- Bolts one leg of a small bag conveyor to a concrete floor with an M12 anchor.
- Datum: the centre of the leg, a 76.2 mm square tube welded on top; y points inward, under the conveyor.
- Pallet trucks pass on the outer side, so nothing may stand out beyond the leg there or along the conveyor.
- A tie tube runs from the leg's inner face to the leg opposite, whose centre is 714 mm away. It lies from x = -32 to +6, with its underside 8.7 mm above this plate. The anchor's nut and washer must stay clear of it.
- A truck bumps the leg inward with up to 2 kN, 100 mm above the floor.
- Wet cleaning and fertilizer dust.
- Four under each conveyor, 240 a year.

With the outside closed to it, the anchor has to go inward, next to the tie. The plate is as wide as the leg, 76.2 mm, flush on three sides, and runs on inward to y = 85.

The 13.5 mm hole is at x = 22, y = 62. That leaves 4 mm between a 24 mm washer and the side of the tie, and 24 mm from the hole's centre to the leg's face.

A 2 kN bump, 100 mm up, tips the leg inward, and the anchor is too near the plate's inner edge to hold that alone. The tie does it: both legs tip together about the far one's outer edge, 690 mm from this anchor, which then pulls 0.29 kN. At the leg's face this bends the plate with 290 × 0.024 = 7 N m, or 14 MPa in 6.35 mm S235.

Outline and hole are laser cut in one go, with 6 mm corners that are kinder to boots and paint.

The model, in CadQuery:

```python
"""Foot plate."""

import cadquery as cq

T6 = 6.35
CLEAR = {3: 3.4, 4: 4.5, 5: 5.5, 6: 6.6, 8: 9, 10: 11, 12: 13.5, 16: 16.5}
LEG = 76.2
FOOT_L = 85
FOOT_HOLE = (22, 62)

plate = (
    cq.Workplane("XY")
    .center(0, (FOOT_L - LEG / 2) / 2)
    .rect(LEG, FOOT_L + LEG / 2)
    .extrude(T6 / 2, both=True)
    .edges("|Z")
    .fillet(6)
)

result = plate.cut(
    cq.Workplane("XY")
    .center(*FOOT_HOLE)
    .circle(CLEAR[12] / 2)
    .extrude(T6, both=True)
)
```
